A diver, perhaps in gloves, must find this cap on top of a vehicle and pull it off to stop the propellers. It carries the magnet that keeps a reed switch closed.

It plugs into a post with a flat top, 47 x 35 mm. The round well in it is 20.6 in diameter and 43 deep. A 3 mm drain, 2 mm above its floor, lets water in and out as the stem moves. An O-ring 5 mm below the top, in a groove of 24.4 diameter with 2.5 cord, needs a 20 mm stem and has to hold it over at least 30 mm of pull. The reed lies just under the well's floor, so the magnet, 15 x 5, must sit within 2 mm of the stem's end.

The magnet must leave with the cap even if its glue lets go. It goes in from above, and a cemented plug closes the hole: 15.2 in the shank, widening at 45 degrees to a 21 mm head. Two caps a year, for chlorinated water.

A magnet left behind in the well would keep the propellers live. The stem is therefore a cup: the magnet drops down a 15.4 bore onto a printed floor 1.6 thick. That floor lifts it out whatever the glue does, and keeps it close to the reed.

The stem is 20 in diameter, which leaves a 2.3 wall, and 42 long, 1 mm short of the well's floor. The O-ring grips it for 36 mm of pull. A 1 mm chamfer leads it in.

The knob is 65 across and 7 thick. It overhangs the post by 9 mm on two sides and 15 on the others, where fingers get under its rounded edge. The bore opens in a 90 degree countersink that seats the plug, in a shallow dimple.

It is an ASA print, made upside down on its crown.

The part in build123d (millimetres):

```python
"""Switch cap. z = 0 is the knob's underside, which lies on the post's flat top; the stem points to -z."""

from build123d import *

KNOB_D, KNOB_T, DIMPLE_D, DIMPLE_H = 65, 7, 22, 0.6
STEM_D = 20
STEM_L = 42
MAGNET = (15, 5)
STEM_FLOOR = 1.6
STEM_BORE = MAGNET[0] + 0.4
UP = (Align.CENTER, Align.CENTER, Align.MIN)
DOWN = (Align.CENTER, Align.CENTER, Align.MAX)

with BuildPart() as cap:
    Cylinder(KNOB_D / 2, KNOB_T, align=UP)
    chamfer(cap.edges().filter_by(GeomType.CIRCLE).sort_by(Axis.Z)[-1], 2)
    fillet(cap.edges().filter_by(GeomType.CIRCLE).sort_by(Axis.Z)[0], 2.5)
    Cylinder(STEM_D / 2, STEM_L, align=DOWN)
    chamfer(cap.edges().filter_by(GeomType.CIRCLE).sort_by(Axis.Z)[0], 1)
    with Locations((0, 0, KNOB_T)):
        Cylinder(DIMPLE_D / 2, DIMPLE_H, align=DOWN, mode=Mode.SUBTRACT)
    with Locations((0, 0, KNOB_T - DIMPLE_H)):  # the magnet's bore
        CounterSinkHole(STEM_BORE / 2, DIMPLE_D / 2, KNOB_T - DIMPLE_H + STEM_L - STEM_FLOOR, counter_sink_angle=90)

result = cap.part
```
